Four level trim strips divide the flat tail of a small bus. The uppermost also hides the joint between two painted steel skins.
- The tail's skin is 1,318 mm wide.
- That joint lies 7 mm below the top strip's centre line.
- The rear window is 1,180 mm wide and stands 6 mm out from the skin. Its upper edge is 25 mm below the same centre line.
- The skin stays flat up to 23 mm above that centre line, then curves away.
- All four strips are to be alike, and must span the window's width.
- There is no load but washing and an occasional knock. Outdoors, 0 to 45 °C.
- Forty a year.

A strip with no load should cost little more than a saw cut, so I take stock flat bar, 20 × 6 mm, in aluminium. It doesn't rust at its cut ends, and a black powder coat finishes it.

The height of 20 mm comes from the top strip. It reaches 10 mm below its centre line, so it covers the joint and laps the lower skin by 3 mm. It still ends 15 mm above the window, and it stays on the flat part of the tail. The thickness of 6 mm brings it level with the window's face.

The length of 1,318 mm comes from the top strip too, since the joint runs the skin's full width. A strip of 1,250 mm would span the window, but leave 34 mm of the joint in sight at each end. All four therefore end flush with the skin's edges, and pass the window by 69 mm at each end. Each weighs 0.4 kg, which elastic adhesive holds easily. That avoids drilling through the skins.

The part in CadQuery (millimetres):

```python
"""Tail strip."""

import cadquery as cq

SIDE_Y = 665
TAIL_STRIP = (20, 6)
SKIN_Y = SIDE_Y - 6  # the skins' edges, as far as the joint runs

start = -SKIN_Y
end = SKIN_Y

result = cq.Workplane("XY", origin=(0, 0, start)).rect(*TAIL_STRIP).extrude(end - start)
```
